A home battery's power and data connections pass through one panel in its back. Please design it; 2,000 a year.

Datum: middle of the opening, x to the right as seen from inside, z up. The opening is 404 × 76 mm. M4 threads surround it at x = 0 and ±210, z = ±46. A ledge at z = −57 and a lid's lip at z = +56 limit the height.

- Two terminal bodies, x = −85 and −161.2: a 30 mm boss with a 0.8 mm root fillet, and M4 screws at z = ±24. Tightening a cable puts 10 N·m on one. Nobody can hold a nut inside.
- A fuse holder inside: M4 at x = 7.7, z = ±12.
- A data board inside, on press-in standoffs (4.2 mm holes) at x = 113 and 193, z = ±23. Its two sockets, x = 130 and 151, need windows of 17.5 × 18 mm. Its switch, x = 171, needs 11 × 16.5 mm. All three are at z = 10. Two 4 mm light pipes sit at x = 185, z = 5 and 15.

One flat plate of 2 mm DC01 carries everything, so terminals, fuse holder and data board can be assembled on the bench and go in together. All its features are holes, which a laser cuts in one pass.

It measures 436 × 108 mm and laps the opening by 16 mm all round, with the screws in the middle of the lap. The height leaves about 3 mm to the ledge and 2 mm to the lid's lip.

A cable nut's 10 N·m reaches the panel through two screws 48 mm apart: 10 / 0.048 = 208 N each, which 2 mm sheet takes easily. Their nuts are clinched into 5.4 mm holes, so they cannot turn. The boss holes are 32 mm, to clear the root fillet.

The narrowest web, between the two sockets, is 3.5 mm. The powder coat keeps off the clinch holes.

The model, in FreeCAD:

```python
"""Connector panel. Seen from inside the cabinet: y here is the brief's z, and the outer face lies at z = 0."""

import FreeCAD as App
import Part
from FreeCAD import Vector

FRAME = 2
CLEAR = {3: 3.4, 4: 4.5, 6: 6.6, 8: 9}  # clearance hole by thread
CLINCH = {4: (5.4, 7.9, 2), 6: (8.7, 11, 4)}  # clinch nut: hole, body, height
STANDOFF = {3: 4.2, 4: 7.1}  # clinch standoff: hole
CELL_T = 71.7
POLE_PITCH = 123
LINER = 0.5
PAD_FITTED = 2.1
PITCH = CELL_T + LINER + 2 * PAD_FITTED
INNER_X, OUTER_X = (PITCH / 2 + k * POLE_PITCH / 2 for k in (0, 2))  # the cells' inner and outer posts: a fuse stud and the minus terminal line up with them
PANEL_W = 436
PANEL_H = 108
PANEL_SCREWS = [(x, z) for x in (-210, 0, 210) for z in (-46, 46)]
FUSE_PITCH = 61
FUSE_X = INNER_X - FUSE_PITCH / 2
ROOT_R = 0.8
HOLDER_HOLES = 24
TERMINAL_X = (-85, -OUTER_X)  # plus, minus
BOSS_D = 30
TERMINAL_HOLES = 48
PORT_X = 153
PORT_HOLES = (80, 46)
JACK_X, DIP_X, LED_X, LED_Y, PORT_ROW = (-23, -2), 18, 32, (-5, 5), 10  # sockets, switch and lamps lie PORT_ROW above the middle
PIPE_D = 4
SIDES = (-1, 1)


def make_flat(width, height, t, corner, x=0, y=0):
    flat = Part.makeBox(width, height, t, Vector(x - width / 2, y - height / 2, 0))
    return flat.makeFillet(corner, [e for e in flat.Edges if e.BoundBox.ZLength > t / 2])


def make_hole(radius, x, y):
    return Part.makeCylinder(radius, FRAME, Vector(x, y, 0))


cuts = []
for x, y in PANEL_SCREWS + [(FUSE_X, side * HOLDER_HOLES / 2) for side in SIDES]:
    cuts.append(make_hole(CLEAR[4] / 2, x, y))
for x in TERMINAL_X:
    cuts.append(make_hole(BOSS_D / 2 + ROOT_R + 0.2, x, 0))
    for side in SIDES:
        cuts.append(make_hole(CLINCH[4][0] / 2, x, side * TERMINAL_HOLES / 2))
for i in SIDES:
    for j in SIDES:
        cuts.append(make_hole(STANDOFF[3] / 2, PORT_X + i * PORT_HOLES[0] / 2, j * PORT_HOLES[1] / 2))
for x in JACK_X:  # 8P8C sockets
    cuts.append(make_flat(17.5, 18, FRAME, 0.5, PORT_X + x, PORT_ROW))
# switch for address and bus termination
cuts.append(make_flat(11, 16.5, FRAME, 0.5, PORT_X + DIP_X, PORT_ROW))
for y in LED_Y:
    cuts.append(make_hole(PIPE_D / 2, PORT_X + LED_X, PORT_ROW + y))

panel = make_flat(PANEL_W, PANEL_H, FRAME, 6).cut(cuts)

result = panel
Part.show(result)
```
